A shallow coin tray is open at the rear until this strip is glued in. It ties the two sides together, keeps the coins in, and touches the cabinet's back panel when the tray is pushed home. Make 1,300 a year.

The sides are 287 apart and have rebates at their rear ends, 2.5 deep and 12 long. The tray's floor runs through beneath the strip, and its top is our datum. On the floor lie 1 mm of felt and a grid of dividers 7 high, and seven of the dividers are glued by their ends to this strip. The sides' upper edge is 9.5 above the floor, and the floor of the tray above is at 13.4.

The cabinet is closed behind, so a tray pushed in quickly must be able to let the air out. The strip is out of sight, and no vapours may reach the coins.

Nobody sees this piece and it carries almost nothing, so it is a plain sawn strip of spruce: light, cheap and left bare, with no finish to give off vapour. The grain runs along its length.

It is 292 long and 12 thick, which fills the rebates in both sides and leaves its rear flush with their ends. Sides and strip then meet the cabinet's back together.

The height is the one real choice. I make it 8 mm, level with the top of the dividers: 1 mm of felt and 7 of grid. The dividers get their full height to glue against, and a coin is held as well here as in any other cell. The strip ends 1.5 below the sides, which leaves a gap of 5.4 mm under the next tray's floor, and the air escapes there as the tray goes home.

CAD program (CadQuery, mm):

```python
"""Tray back."""

import cadquery as cq

WIDTH = 660
BOARD = 18
PARTITION = 15
INNER_W = WIDTH - 2 * BOARD
BAY = (INNER_W - PARTITION) / 2
TRAY_W = BAY - 1.5
RAIL = 12
SIDE = 8
REBATE = 2.5  # corner rebates and the groove for the bottom
LINER = 1  # undyed polyester felt under the grid, on which the coins lie
DIVIDER_H = 7
FIELD_W = TRAY_W - 2 * SIDE
RAIL_L = FIELD_W + 2 * REBATE
x = RAIL_L
y = RAIL
z = LINER + DIVIDER_H

strip = cq.Workplane("XY").box(x, y, z, centered=(True, False, False))

result = strip
```
